- Couples a brake's friction disc to a motor shaft, and carries a magnetic encoder disc close behind the brake's electromagnet.
- Datum: the shaft's rear end face. Ahead of it the shaft is 30 mm across for 3.5 mm, up to a bearing that mustn't be touched. Four M2 threads on a 26 mm circle in the end face.
- Round it, not turning: bores of 33.6 mm from 3.5 ahead, 34 from 2.5, 35 from 1.5 ahead to 9.65 behind, and 40 from 11.85 to 13.45.
- Friction disc: hexagon bore 34 across flats, from 9.65 to 11.85 behind. It slides, and the steel plate in front of it follows by up to 0.5 as the lining wears.
- Encoder disc: bore 33, 2 wide, from 14.2 behind, put on last.
- A 21 mm tube turns inside.
- 1.2 N m braking, 3,030 rpm, dry with lining dust.

A steel hub would lead the electromagnet's stray flux straight into the encoder disc, so this one is aluminium. It is 7075, turned from both ends, with the hexagon milled and hard anodised 30 µm where the disc slides.

The hexagon is 33.9 across flats, 0.1 less than the disc's. It starts 0.5 behind the steel plate, so the plate can follow the wearing lining without riding up on it. Its corners are turned to 38, which leaves 1 mm round them in the 40 mm bore. In front the hub is 33.5, which clears the 35 mm bores by 0.75, and then 32.4 in the 34 and 33.6 mm ones.

A 2.5 mm web seats on the shaft's end. Its four screws at 13 mm radius see only 1.2 / (4 x 0.013) = 23 N each. The sleeve over the shaft stops 0.1 short of the bearing. Behind the web a 30.5 mm room gives access to the screw heads and leaves 1.2 mm of wall under the encoder disc.

The part in OpenSCAD (millimetres):

```openscad
/*
Brake hub. Of aluminium, so that it leads none of the brake's flux to the code disc.

z = 0 is the sleeve's front end, 3.4 ahead of the shaft's rear end face, and z points to the rear.
A station (..._AT, ..._END) is a depth behind the joint's output face; the shaft's rear end face is at 69.5.
*/

$fn = 96;
eps = 0.01;

EDGE = 0.3;
BOND_PLAY = 0.04;
CLEARANCE = 2.4;  // M2
SHAFT_BORE = 22;
SHAFT_END = 69.5;
REAR_BEARING = [30, 37, 4];
CARRIER_AT = 64;
CARRIER_T = 4;
BRAKE_AT = CARRIER_AT + CARRIER_T;
MAGNET_W = 9;
BRAKE_GAP = 0.15;
ARMATURE_T = 2;
HUB_AT = 66.1;
HUB_SLEEVE_D = 32.4;
HUB_D = 33.5;
HUB_ROOM_D = 30.5;
HUB_WEB = 2.5;
HUB_SCREWS = 4;
HUB_CIRCLE = 26;
HEX_FLATS = 34;
HEX_PLAY = 0.1;
HEX_D = 38;
CODE_DISC = [33, 44, 2];
CODE_DISC_AT = 83.7;
ARMATURE_AT = BRAKE_AT + MAGNET_W + BRAKE_GAP;
BRAKE_DISC_AT = ARMATURE_AT + ARMATURE_T;
HEX_AT = BRAKE_DISC_AT + 0.5;  // stays behind the armature as the lining wears

HUB_END = CODE_DISC_AT + CODE_DISC[2];

// [diameter, station, chamfer]
HUB = [
    [REAR_BEARING[0], HUB_AT, EDGE],
    [HUB_SLEEVE_D, HUB_AT, EDGE],
    [HUB_SLEEVE_D, BRAKE_AT + 0.5],
    [HUB_D, BRAKE_AT + 1],
    [HUB_D, HEX_AT],
    [HEX_D, HEX_AT],
    [HEX_D, CODE_DISC_AT, EDGE],
    [CODE_DISC[0] - BOND_PLAY, CODE_DISC_AT],
    [CODE_DISC[0] - BOND_PLAY, HUB_END, EDGE],
    [HUB_ROOM_D, HUB_END, EDGE],
    [HUB_ROOM_D, SHAFT_END + HUB_WEB],
    [SHAFT_BORE, SHAFT_END + HUB_WEB],
    [SHAFT_BORE, SHAFT_END],
    [REAR_BEARING[0], SHAFT_END]
];

// A half section as [radius, z] points, with its chamfers cut.
function corners(section, origin) =
    let (spots = [for (c = section) [c[0] / 2, c[1] - origin]], n = len(spots))
    [for (k = [0 : n - 1])
        each len(section[k]) == 2
            ? [spots[k]]
            : [for (other = [spots[(k + n - 1) % n], spots[(k + 1) % n]])
                spots[k] + (other - spots[k]) * section[k][2] / norm(other - spots[k])]
    ];

module hex_cutter() {
    translate([0, 0, HEX_AT - HUB_AT - eps])
        linear_extrude(CODE_DISC_AT - HEX_AT + 2 * eps)
            difference() {
                circle(d = HEX_D + 4);
                circle(r = (HEX_FLATS - HEX_PLAY) / 2 / cos(30), $fn = 6);
            }
}

module screw_holes() {
    for (k = [0 : HUB_SCREWS - 1])
        rotate([0, 0, 45 + k * 360 / HUB_SCREWS])
            translate([HUB_CIRCLE / 2, 0, SHAFT_END - HUB_AT - eps])
                cylinder(d = CLEARANCE, h = HUB_WEB + 2 * eps);
}

difference() {
    rotate_extrude()
        polygon(corners(HUB, HUB_AT));
    hex_cutter();
    screw_holes();
}
```
